In the incoming bay of a 12 kV switch, sealed for life in dry SF6, one insulating beam must hold three live bars of 35 x 8 mm between two earthed steel end plates 480 mm apart. Seen from the front and measured from the switch's shaft, the plates have openings of 24.3 x 18.3 mm centred 84 mm right and 24 mm down; each bar bends by 40° at 46.5 mm right and 79 mm down, and the bars' middle planes lie 90, 230 and 370 mm behind the front plate. Blade tails sweep a radius of 55 mm about the shaft, creepage must be at least 60 mm, a short circuit of 63 kA peak pushes each bar along the shaft with up to 1.7 kN, and 120 beams are needed a year.

Nobody can retighten a clamp in a sealed tank, so the bars are cast into the beam. Epoxy insulates and grips them in one step, and casting under vacuum removes the bubbles in which 12 kV would discharge.

- **Lugs.** A round lug of 52 mm, 26 mm thick, surrounds each bar at its bend, with 9 mm of resin on each face. The bend keys the bar, which can't slide through.
- **Lug arm, 28 x 26 mm.** The bar pulls about 50 mm from the beam's underside: 1,700 x 50 / (28 x 26² / 6) = 27 N/mm², which cast epoxy bears.
- **Beam, 36 x 30 mm.** Beam and lugs stay about 10 mm outside the sweep of the blade tails.
- **Tenons, 24 x 18 mm.** Being rectangular, they stop the beam from turning; tapered ends help them into the plates.
- **Creepage.** The front lug is 77 mm from its plate. A rib between phases lengthens the path there.

CAD program (build123d, mm):

```python
"""Incoming sector beam.

The origin is the middle of the beam; seen from the front, x runs right, y back and z up.
The switch's shaft lies along y at x = -84, z = 24. The end plates, here called cheeks, have their inner faces at y = -240 and y = 240.
"""

from functools import cache
from math import atan2, cos, degrees, dist, radians, sin
from build123d import *

def polar(radius, angle, centre=(0, 0)):
    return centre[0] + radius * cos(radians(angle)), centre[1] + radius * sin(radians(angle))


def heading(start, end):
    return degrees(atan2(end[1] - start[1], end[0] - start[0]))


def less(point, origin):
    return point[0] - origin[0], point[1] - origin[1]


BAY = 325
MID = BAY / 2
CLEARANCE = {4: 4.5, 5: 5.5, 6: 6.6, 8: 9, 10: 11, 12: 14}  # through holes for screws
BUSHING_PITCH, BUSHING_Z = 100, 585
CONES = [(k * BUSHING_PITCH, 0) for k in (1, -1, 0)]  # phases A, B, C
BUSHING_U = [MID + u for u, _ in CONES]
PHASE_PITCH = 140
BLADE_Y = [360 + k * PHASE_PITCH for k in range(3)]
POLE_OFFSET = 30
POLE_Y = [y + POLE_OFFSET for y in BLADE_Y]
CHEEK_Y = (270, 750)
CHEEK_T = 4
BEAM_Y = sum(CHEEK_Y) / 2
BEAM, TENON, SECTOR_LUG = (36, 30), (24, 18), (52, 26)  # the lug round a cable bar: across, thick
CONTACT_W = 35
CONTACT_T = 8
CONTACT_BEND = 10
STEM_END = BLADE_Y[1] - CONTACT_T / 2
CRANK_A_U, CRANK_B_Z, CRANK_C_Z = 227, (740, 680), 640  # where the cable bars turn toward their bushings
ROTOR_U, FEEDER_ROTOR_Z, SWITCH_ROTOR_Z = 116, 839, 1145
BLADE_TAIL = 55
SECTOR_NECK = (MID - ROTOR_U, -79)
SECTOR_BEAM = (84, -24)
WAYS = {"X": (1, 0, 0), "Y": (0, 1, 0), "Z": (0, 0, 1)}
FRONT = (0, -1, 0)
BACK = (0, 1, 0)
CUT = Mode.SUBTRACT


def across(axis, at):
    """The sketch plane square to an axis. Its coordinates are y, z for X; x, z for Y; x, y for Z."""
    return {"X": Plane.YZ.offset(at), "Y": Plane.XZ.offset(-at), "Z": Plane.XY.offset(at)}[axis]


def outline(corners):
    """A sketch through corners (a, b) or (a, b, radius)."""
    with BuildSketch() as sketch:
        with BuildLine():
            Polyline(*[c[:2] for c in corners], close=True)
        make_face()
        for radius in sorted({c[2] for c in corners if len(c) > 2}):
            spots = [c[:2] for c in corners if c[2:] == (radius,)]
            fillet([v for v in sketch.vertices() if any(dist((v.X, v.Y), s) < 1e-4 for s in spots)], radius)
    return sketch.sketch


def track(points, width):
    """A sketch of even width and round ends along the points."""
    with BuildSketch() as sketch:
        for a, b in zip(points, points[1:]):
            with Locations(((a[0] + b[0]) / 2, (a[1] + b[1]) / 2)):
                SlotCenterToCenter(dist(a, b), width, rotation=heading(a, b))
    return sketch.sketch


def sector(radius, start, end):
    with BuildSketch() as sketch:
        with BuildLine():
            CenterArc((0, 0), radius, start, end - start)
            Polyline(polar(radius, end), (0, 0), polar(radius, start))
        make_face()
    return sketch.sketch


def circles(places, d):
    with BuildSketch() as sketch:
        with Locations(*places):
            Circle(d / 2)
    return sketch.sketch


def windows(places, width, height, radius=0):
    with BuildSketch() as sketch:
        with Locations(*places):
            RectangleRounded(width, height, radius) if radius else Rectangle(width, height)
    return sketch.sketch


def pull(sketch, axis, start, end, mode=Mode.ADD):
    """Extrudes a sketch along an axis."""
    extrude(across(axis, start) * sketch, amount=end - start, dir=WAYS[axis], mode=mode)


def boss(axis, d, start, end, at=(0, 0)):
    pull(circles([at], d), axis, start, end)


def drill(axis, d, start, end, places=((0, 0),)):
    pull(circles(places, d), axis, start, end, CUT)


def fold(axis, line, t, start, end, radius=None):
    """Sheet of thickness t, bent along its middle line about the axis; the inside radius is t if not given."""
    radius = radius or t
    ways = [heading(a, b) for a, b in zip(line, line[1:])]
    sides = {1: [], -1: []}
    for point, before, after in zip(line, ways[:1] + ways, ways + ways[-1:]):
        bend = (after - before + 180) % 360 - 180
        for side, corners in sides.items():
            corner = polar(side * t / 2 / cos(radians(bend / 2)), before + bend / 2 + 90, point)
            corners.append((*corner, radius if bend * side > 0 else radius + t) if bend else corner)
    pull(outline(sides[1] + sides[-1][::-1]), axis, start, end)


def tenons(section):
    """A tenon with a lead-in for each cheek."""
    half = CHEEK_Y[1] - BEAM_Y
    for side, way in ((-1, FRONT), (1, BACK)):
        pull(section, "Y", *sorted((side * half, side * (half + CHEEK_T))))
        extrude(across("Y", side * (half + CHEEK_T)) * section, amount=2, dir=way, taper=30)


def beam_blank():
    """An insulating beam with a tenon for each cheek and a rib between the phases."""
    half = CHEEK_Y[1] - BEAM_Y
    pull(windows([(0, 0)], *BEAM, 3), "Y", -half, half)
    tenons(windows([(0, 0)], *TENON, 2))
    for y in POLE_Y[:2]:
        rib = y + PHASE_PITCH / 2 - BEAM_Y
        pull(windows([(0, 0)], BEAM[0] + 12, BEAM[1] + 12, 8), "Y", rib - 3, rib + 3)


def cast_in_bars(rotor_z):
    """The three cable bars of a bay, as they lie in their sector beam."""
    return [Pos(-ROTOR_U - SECTOR_BEAM[0], -BEAM_Y, -rotor_z - SECTOR_BEAM[1]) * make_cable_bar(phase, rotor_z) for phase in range(3)]


@cache
def make_sector_beam(rotor_z):
    """Its lugs are cast round the necks of the cable bars."""
    neck, (d, t) = less(SECTOR_NECK, SECTOR_BEAM), SECTOR_LUG
    with BuildPart() as part:
        beam_blank()
        for y in BLADE_Y:
            pull(track([(0, -4), neck], 28) + circles([neck], d), "Y", y - t / 2 - BEAM_Y, y + t / 2 - BEAM_Y)
        add(cast_in_bars(rotor_z), mode=CUT)
    return part.part


@cache
def make_cable_bar(phase, rotor_z):
    """From a bushing up to the sector on which the tails of the blades stay in all three positions."""
    y, end, half = BLADE_Y[phase], BLADE_Y[1], CONTACT_W / 2
    top, knee, stem = (MID, rotor_z + SECTOR_NECK[1]), (MID, FEEDER_ROTOR_Z + SECTOR_NECK[1]), (BUSHING_U[phase], BUSHING_Z)
    neck = [(ROTOR_U + 14, rotor_z - 40), top] + [knee] * (top != knee)
    plane, end_plane = (y - CONTACT_T / 2, y + CONTACT_T / 2), (STEM_END, STEM_END + CONTACT_T)
    with BuildPart() as part:
        pull(Pos(ROTOR_U, rotor_z) * sector(BLADE_TAIL + 3, 200, 340), "Y", *plane)
        if phase == 0:
            pull(track(neck + [(MID + 20, knee[1])], CONTACT_W), "Y", *plane)
            fold("Z", [(MID + 10, y), (CRANK_A_U, y), (CRANK_A_U, end), (stem[0], end)], CONTACT_T, knee[1] - half, knee[1] + half, CONTACT_BEND)
            pull(track([(stem[0], knee[1]), stem], CONTACT_W), "Y", *end_plane)
        elif phase == 1:
            pull(track(neck + [(MID, CRANK_B_Z[0]), (stem[0], CRANK_B_Z[1]), stem], CONTACT_W), "Y", *plane)
        else:
            pull(track(neck + [(MID, CRANK_B_Z[0] - 20)], CONTACT_W), "Y", *plane)
            fold("X", [(y, CRANK_B_Z[0]), (y, CRANK_C_Z), (end, CRANK_C_Z), (end, BUSHING_Z)], CONTACT_T, MID - half, MID + half, CONTACT_BEND)
            boss("Y", CONTACT_W, *end_plane, stem)
        drill("Y", 64, *plane, [(ROTOR_U, rotor_z)])
        drill("Y", CLEARANCE[10], *end_plane, [stem])
    return part.part


result = make_sector_beam(SWITCH_ROTOR_Z)
```
